Closes the battery bay under a toy quadcopter. EN IEC 62115 applies: it may open only with a tool, and its screw must stay with the door.

Origin at the bay's centre, z from the floor, nose toward −y, mm.
- Bay mouth: z 15.2, 21.2 x 38.2, with a well 8.8 wide running on to y 27.
- Front wall of the bay: a ledge 0.9 thick (z 15.2 to 16.1) under a notch 6.5 wide, from y −19 to −22.
- Rear: M2 insert at (0, 30.4), from z 17.6 up.
- Screw, M2 x 6: head 3.8 across and 1.3 high, neck 1.4, thread on the last 2.5.
- Cell, 14 g, underside z 17.3; foam squeezed under it pushes on the door.
- A light guide, 4.4 across, hangs at (−15.5, −1) and needs a clear view below z 12.
- Quantity: 100,000 a year.

One screw is the least that satisfies the standard, so the other end has to hook. A tongue 6 mm wide reaches 2 mm over the ledge in the bay's front wall, with 0.1 mm of play in height. With its screw drawn out as far as it goes, the door is held with its rear end about 3 mm low and slides forward until the tongue is in; then the rear swings up against the bay, and the screw closes it. It can't slide in flat: the captive thread stands at least 2.5 mm above the door's inner face, and would strike the boss round the insert, which comes down to z 15.2.

The screw hole is 1.65 mm. The M2 thread is wound through it once, cutting its own way, and then the 1.4 mm neck turns freely while the thread can't fall back out.

The plate is ABS, 1.1 mm thick. Held only at its ends, it would bow under the foam, so two ribs 1.5 mm high stand inside the bay's long edges, and a keel 1.3 mm high runs along the outside. The keel also surrounds the screw head and keeps it flush. Its lowest face is at z 12.8, above the light guide's view. The mould parts at the inner face, and a step in it forms the underside of the tongue.

The part in CadQuery (millimetres):

```python
"""Battery door."""

import cadquery as cq

WALL = 0.9
DRAFT = 1
CELL_W = 20
CELL_L = 37
CELL_PLAY = 0.5
BAY_W = CELL_W + 2 * CELL_PLAY
BAY_L = CELL_L + 2 * CELL_PLAY
BAY_Z = 15.2
WELL_W, WELL_END, TONGUE_W, TONGUE_L = 8.6, 27, 6, 2
DOOR_T, DOOR_RIB_H, KEEL_W, KEEL_H, KEEL_Y = 1.1, 1.5, 6.6, 1.3, -8
DOOR_Z = BAY_Z - DOOR_T
TONGUE_Z = BAY_Z + WALL + 0.1
DOOR_SCREW_Y = 30.4
DOOR_HOLE_D = 1.65


def block(at, size, low, high, draft=DRAFT, corner=0.0):
    """A drafted block, `size` at its root `low`, narrower toward `high`."""
    profile = cq.Sketch().rect(*size)
    if corner:
        profile = profile.vertices().fillet(corner).reset()
    return (
        cq.Workplane("XY", origin=(*at, low))
        .placeSketch(profile)
        .extrude(high - low, taper=draft)
    )


nose, lip = -BAY_L / 2, TONGUE_Z

plate = (
    block((0, 0.55), (BAY_W + 1.8, BAY_L + 0.9), BAY_Z, DOOR_Z, draft=3, corner=2.6)
    .union(block((0, WELL_END - 5), (WELL_W + 1.8, 12), BAY_Z, DOOR_Z, draft=3, corner=1.4))
    .union(
        cq.Workplane("XY", origin=(0, DOOR_SCREW_Y - 2, BAY_Z))
        .slot2D(4 + KEEL_W + 0.4, KEEL_W + 0.4, 90)
        .extrude(-DOOR_T, taper=3)
    )
)

tongue = (
    cq.Workplane("YZ")
    .polyline([
        (nose + 0.1, BAY_Z),
        (nose + 1.6, BAY_Z),
        (nose + 0.7, lip + DOOR_T),
        (nose - TONGUE_L + 0.4, lip + DOOR_T),
        (nose - TONGUE_L, lip + 0.8),
        (nose - TONGUE_L, lip + 0.3),
        (nose - TONGUE_L + 0.5, lip),
        (nose + 0.05, lip),
    ])
    .close()
    .extrude(TONGUE_W / 2, both=True)
)

door = plate.union(tongue)
for side in (-1, 1):
    rib_x = side * (BAY_W - DOOR_T - 0.1) / 2
    door = door.union(block((rib_x, -1), (DOOR_T, 30), BAY_Z, BAY_Z + DOOR_RIB_H))

# a keel stiffens the door and runs round the screw's head
keel_l = DOOR_SCREW_Y - KEEL_Y
keel_in = KEEL_W - 2 * DOOR_T
keel = (
    cq.Workplane("XY", origin=(0, (DOOR_SCREW_Y + KEEL_Y) / 2, DOOR_Z))
    .slot2D(keel_l + KEEL_W, KEEL_W, 90)
    .slot2D(keel_l + keel_in, keel_in, 90)
    .extrude(-KEEL_H)
)

result = (
    door.union(keel)
    .copyWorkplane(cq.Workplane("XY", origin=(0, DOOR_SCREW_Y, BAY_Z)))
    .hole(DOOR_HOLE_D)
)
```
